A dancing toy has an arm on each side, 400,000 a year in all, which swings by 40° and which children also push by hand. The datum is the end face of the body's shoulder stub. Inward from it runs a bore of 8.56 mm, 9 mm deep and narrowing by 0.6° a side. Behind that a rocker grips the arm with an O-ring (4 × 1 mm in a 5.9 mm seat) and has a 4.46 mm bore down to 13.1 mm; a washer and a 2.2 mm tapping screw can draw up there. A lug on the stub, 4.6 to 7.7 mm from the axis and 2.75 mm proud of the end face, stops the arm 29° below and 21° above level. The claw bears 44 mm ahead of the axis and 12 mm outward, turned out by 9°. Its 4 mm stem is 3.4 mm long up to a 5.8 mm head and carries another such O-ring.

One mould can serve both sides if the arm is symmetric about its own level, so it is: turned over, the left arm is the right one.

A journal of 8.4 mm runs in the stub. It tapers like the bore, so the play is 0.16 mm along the whole length. Four flutes keep it from being a thick lump and hold grease. A 4.3 mm pin at its end goes through the O-ring, which holds the arm by friction and lets it slip. A rib across the hollow shoulder bears on the stub and meets the lug at either stop.

At the wrist a 2.6 mm wall leaves 0.8 mm for the 1 mm O-ring, which gives the claw its friction. The stem snaps in sideways through a 3.4 mm mouth. A relief behind the bore lets the two jaws spring the 0.3 mm each that this needs.

The arm is injection moulded in ABS, hollow and open toward the body.

The model, in CadQuery:

```python
"""Arm. One moulding serves on both sides: it is symmetric about its own level.

x runs along the arm, and y outward on the shoulder axis; the end face of the body's stub lies at y = 35.55.
"""

import cadquery as cq
from math import cos, radians, sin, tan

WALL = 1.6
DRAFT = 1.0
FINE_DRAFT = 0.6
LEAD_IN, INSIDE_R, ROOT_R = 0.3, 0.8, 0.5  # chamfers; corners between walls; roots of ribs
PILOT_D = 1.85
PLAY = 0.16
SHOULDER_Y = 35.7
SHOULDER_OUT = 48.4
SHOULDER_ROUND = 7.5
SHOULDER = [(-10, -6), (-5.5, -12.4), (5, -12.4), (9.5, -7.5), (9.5, 7.5), (5, 12.4), (-5.5, 12.4), (-10, 6)]
ARM_SPLAY = 9
ARM_Y = 42.0
ARM_HALF = 4.6
ELBOW_X, ELBOW_D, ELBOW_CAP, WRIST_X, WRIST_HIGH, WRIST_WALL = 25.5, 11.6, 8.0, 44.5, 6.0, 2.6
STEM_D = 4.0
STEM_MOUTH = 3.4
RELIEF_WIDE, RELIEF_DEEP = 3.0, 2.8  # behind the wrist's bore, from its axis
STUB_IN = 26.5
ARM_JOURNAL = 8.4
FLUTE = 2.2
ARM_PIN_D = 4.3
ARM_PIN_END = 22.3
STOP_RIB = 1.6
X, Y, Z = cq.Vector(1, 0, 0), cq.Vector(0, 1, 0), cq.Vector(0, 0, 1)


def slope(angle):
    return tan(radians(angle))


def side_view(y=0):
    """A plane for outlines in (x, z); its normal points to -y."""
    return cq.Plane.named("XZ", (0, y, 0))


def rod(at, way, d, length, draft=0.0):
    """A peg, boss or hole that starts with diameter d and narrows by its draft."""
    if draft:
        solid = cq.Solid.makeCone(d / 2, d / 2 - length * slope(draft), length, at, way)
    else:
        solid = cq.Solid.makeCylinder(d / 2, length, at, way)
    return cq.Workplane(obj=solid)


def peg(at, way, d, length, draft=0.0):
    """A peg or journal with a chamfered tip."""
    long = length - LEAD_IN
    tip = rod(at + way * long, way, d - 2 * long * slope(draft), LEAD_IN, 45)
    return rod(at, way, d, long, draft).union(tip)


def pilot(at, way, depth):
    """The cored hole in which a tapping screw forms its thread."""
    return rod(at, way, PILOT_D, depth, FINE_DRAFT)


def corners(us, vs):
    return [(us[0], vs[0]), (us[1], vs[0]), (us[1], vs[1]), (us[0], vs[1])]


def about(middle, half):
    return middle - half, middle + half


def prism(points, plane, depth, draft=0.0, corner=0.0, inset=0.0):
    """An outline with rounded corners, set in from its points, that narrows by its draft."""
    wire = cq.Wire.makePolygon([cq.Vector(*p) for p in points], close=True)
    if corner:
        wire = wire.fillet2D(corner, wire.Vertices())
    if inset:
        wire = wire.offset2D(-inset)[0]
    if draft:
        end = wire.offset2D(-abs(depth) * slope(draft), "intersection")[0]
        solid = cq.Solid.makeLoft([wire, end.moved(cq.Location(cq.Vector(0, 0, depth)))])
    else:
        solid = cq.Solid.extrudeLinear(wire, [], cq.Vector(0, 0, depth))
    return cq.Workplane(obj=solid.moved(plane.location))


def trim(body, plane, offset, side):
    """Cut away all that lies beyond an offset plane, on the side (1 or -1) of its normal."""
    return body.cut(cq.Workplane(plane).workplane(offset=offset).rect(200, 200).extrude(side * 100))


FOREARM = cq.Location((9, ARM_Y, 0), (0, 0, ARM_SPLAY)) * cq.Location((-9, 0, 0))
FOREARM_RIM = cq.Plane(FOREARM * cq.Location((0, -ARM_HALF, 0), (90, 0, 0)))
WRIST = cq.Plane(FOREARM * cq.Location((WRIST_X - WRIST_WALL, 0, 0), (0, 90, 0)))  # the inner face of the wrist's wall


def arm_room():
    """The hollow of shoulder and arm, open toward the body."""
    start = side_view(SHOULDER_Y - 3)
    room = prism(SHOULDER, start, SHOULDER_Y - 3 - SHOULDER_OUT + WALL, 3, SHOULDER_ROUND, inset=WALL - 0.15)
    room = room.faces(">Y").edges().fillet(INSIDE_R)

    near, far = (
        prism([(a, -p), (b, -q), (b, q), (a, p)], start, -22, DRAFT)
        for (a, b), (p, q) in (((11.2, ELBOW_X - 6.0), (3.6, 3.3)), ((ELBOW_X + 6.0, WRIST_X), (3.4, WRIST_HIGH - 1.2)))
    )
    pockets = trim(near.union(far), FOREARM_RIM, 1.3 - 2 * ARM_HALF, -1)
    pockets = trim(pockets, WRIST, 0, 1)
    pockets = pockets.edges("not <Y").fillet(INSIDE_R)

    elbow = rod(cq.Vector(ELBOW_X, SHOULDER_Y - 3, 0), Y, ELBOW_D - 2.4, 22, DRAFT)
    elbow = trim(elbow, FOREARM_RIM, 0.2 - 2 * ARM_HALF, -1)
    elbow = elbow.faces(">Y").edges().fillet(INSIDE_R)
    return room.union(pockets).union(elbow)


def wrist_bore(length):
    """It flares outward, so that a slide can leave it along x. The relief behind it lets the jaws spring over the claw's stem."""
    angle = radians(ARM_SPLAY / 2)
    way, flare = cq.Vector(cos(angle), sin(angle), 0), -ARM_SPLAY / 2 - FINE_DRAFT
    bore = rod(WRIST.origin - way * 0.5, way, STEM_D + PLAY / 2, length, flare)
    start = cq.Plane(WRIST.origin - way, Z * -1, way)
    return bore.union(prism(corners(about(0, RELIEF_WIDE / 2), (0, RELIEF_DEEP)), start, length + 0.5, flare, INSIDE_R))


def claw_slot():
    """A slot in the wrist's wall, through which the claw's stem snaps into its bore."""
    mouth = STEM_MOUTH / 2
    return (
        cq.Workplane(WRIST)
        .workplane(offset=-0.5)
        .polyline([(-mouth, 0), (-mouth, -1.7), (-2.6, -ARM_HALF - 0.2), (2.6, -ARM_HALF - 0.2), (mouth, -1.7), (mouth, 0)])
        .close()
        .extrude(WRIST_WALL + 1)
    )


def shoulder_windows():
    upper, lower = (
        prism([(-2.6, end * 3.4), (2.0, end * 3.0), (1.2, end * 7.2), (-2.2, end * 7.6)], side_view(SHOULDER_OUT + 1), 3, corner=0.7)
        for end in (1, -1)
    )
    return upper.union(lower)


arm = prism(SHOULDER, side_view(SHOULDER_Y), SHOULDER_Y - SHOULDER_OUT, 3.5, SHOULDER_ROUND)
arm = arm.faces(">Y").edges().fillet(2.2)

forearm = prism(
    [(6, -5.0), (ELBOW_X, -4.5), (WRIST_X, -WRIST_HIGH), (WRIST_X, WRIST_HIGH), (ELBOW_X, 4.5), (6, 5.0)],
    FOREARM_RIM,
    -2 * ARM_HALF,
    1.6,
)
forearm = forearm.faces(">Y").edges().fillet(0.8)
forearm = forearm.union(rod(cq.Vector(ELBOW_X, SHOULDER_Y, 0), Y, ELBOW_D + 0.2, 18, DRAFT))
forearm = trim(forearm, FOREARM_RIM, 0, 1)
forearm = trim(forearm, FOREARM_RIM, -2 * ARM_HALF - 1.2, -1)
cap = rod(cq.Vector(ELBOW_X, ARM_Y + ARM_HALF, 0), Y, ELBOW_CAP + 0.1, 8, DRAFT)
forearm = forearm.union(trim(cap, FOREARM_RIM, -2 * ARM_HALF - 1.7, -1))

arm = arm.union(forearm).cut(arm_room())

root = SHOULDER_OUT - 1  # of the journal, which takes the knocks and the pull across
arm = arm.union(
    peg(
        cq.Vector(0, root, 0),
        Y * -1,
        ARM_JOURNAL + 2 * (root - SHOULDER_Y) * slope(FINE_DRAFT),
        root - STUB_IN + 0.1,
        FINE_DRAFT,
    )
)
arm = arm.union(
    prism(corners((-8.9, 8.4), about(0, STOP_RIB / 2)), side_view(SHOULDER_Y), SHOULDER_Y - SHOULDER_OUT + 1.2, -FINE_DRAFT)
)  # bears on the stub
arm = arm.union(peg(cq.Vector(0, STUB_IN, 0), Y * -1, ARM_PIN_D, STUB_IN - ARM_PIN_END))  # an O-ring grips it in the rocker
arm = arm.cut(pilot(cq.Vector(0, ARM_PIN_END, 0), Y, 13))

flute = prism(
    corners((ARM_PIN_D / 2 + 0.2, ARM_JOURNAL / 2 + 0.8), about(0, FLUTE / 2)),
    cq.Plane(cq.Vector(0, STUB_IN - 0.1, 0), X, Y),
    SHOULDER_OUT - WALL - STUB_IN + 0.1,
    FINE_DRAFT,
    ROOT_R + 0.1,
)
for angle in range(45, 360, 90):  # flutes core the journal out, and hold its grease
    arm = arm.cut(flute.rotate((0, 0, 0), (0, 1, 0), angle))

arm = arm.cut(prism(corners((WRIST_X - 8.6, WRIST_X - 4.6), about(0, 1.8)), side_view(ARM_Y + 3), -10))
arm = arm.cut(shoulder_windows()).cut(wrist_bore(WRIST_WALL + 1)).cut(claw_slot())

result = arm
```
